Five of these shafts a year drive the front wheels of a small inspection car through two couplings that pass torque but no wheel load. Distances are from the shaft's middle. Bushes with 3.05 mm bores carry it from 26.2 to 32.6 mm on each side. The couplings start at 32.8 mm and have blind bores, 2.65 mm across and 7.7 mm deep. On one side an acetal gear with a 2.98 mm bore must be fixed at 17.7 to 25.5 mm, and a free gear with a 3.05 mm bore turns beside it, from 6 to 17.5 mm. A jammed wheel can put the whole 0.3 N m into one end, and the gear then pushes sideways with 25 N. Damp air reaches the shaft.

Since the wheels' weight goes elsewhere, torque settles the material. At the 2.7 mm ends, 0.3 N m gives 78 MPa in torsion. The gear's 25 N acts 4.7 mm from a bush and adds about 41 MPa of bending in the 3 mm part. Bright 303 stainless bar bears both, resists damp and turns well.

The shaft is 81 mm long, so it fills both couplings. Most of it keeps the bar's 3 mm, which runs in the bushes and the free gear with 0.05 mm of play.

The last 7.7 mm at each end is turned down to 2.7 mm and knurled for the couplings. The knurl's crests stand at 2.9 mm and so pass through the gears and bushes without scoring their bores. A second knurl on the full diameter grips the fixed gear, which is pressed on from the nearer end against a depth stop. Both ends and steps are chamfered.

CAD program (build123d, mm):

```python
"""Front shaft, along z from one end; its middle lies at z = 40.5. The three knurls are not drawn."""

from build123d import *

END_FLOAT = 0.2
LEAD_IN = 0.3
SHAFT_D = 3
END_D = 2.7
END_L = 7.7
REAR_END = 59
FRONT_END = 31
BUSH_COLLAR = 1.5
BUSH_OUT = 0.1 + BUSH_COLLAR  # how far a bush stands out of the housing wall that holds it
REAR_HUB_X, FRONT_HUB_X = (end + BUSH_OUT + END_FLOAT for end in (REAR_END, FRONT_END))
FRONT_SHAFT_L = 2 * (FRONT_HUB_X + END_L)


def turned(profile, plane=Plane.XY, mode=Mode.ADD):
    """A profile of (radius, height), revolved about the plane's normal."""
    with BuildSketch(Plane(plane.origin, plane.x_dir, -plane.y_dir)) as outline:
        with BuildLine():
            Polyline(*profile, close=True)
        make_face()
    return revolve(outline.sketch, Axis(plane.origin, plane.z_dir), mode=mode)


length = FRONT_SHAFT_L

r, end = SHAFT_D / 2, END_D / 2
with BuildPart() as shaft:
    half = [(end - LEAD_IN, 0), (end, LEAD_IN), (end, END_L - r + end), (r, END_L)]
    turned([(0, 0), *half, *[(radius, length - z) for radius, z in reversed(half)], (0, length)])

result = shaft.part
```
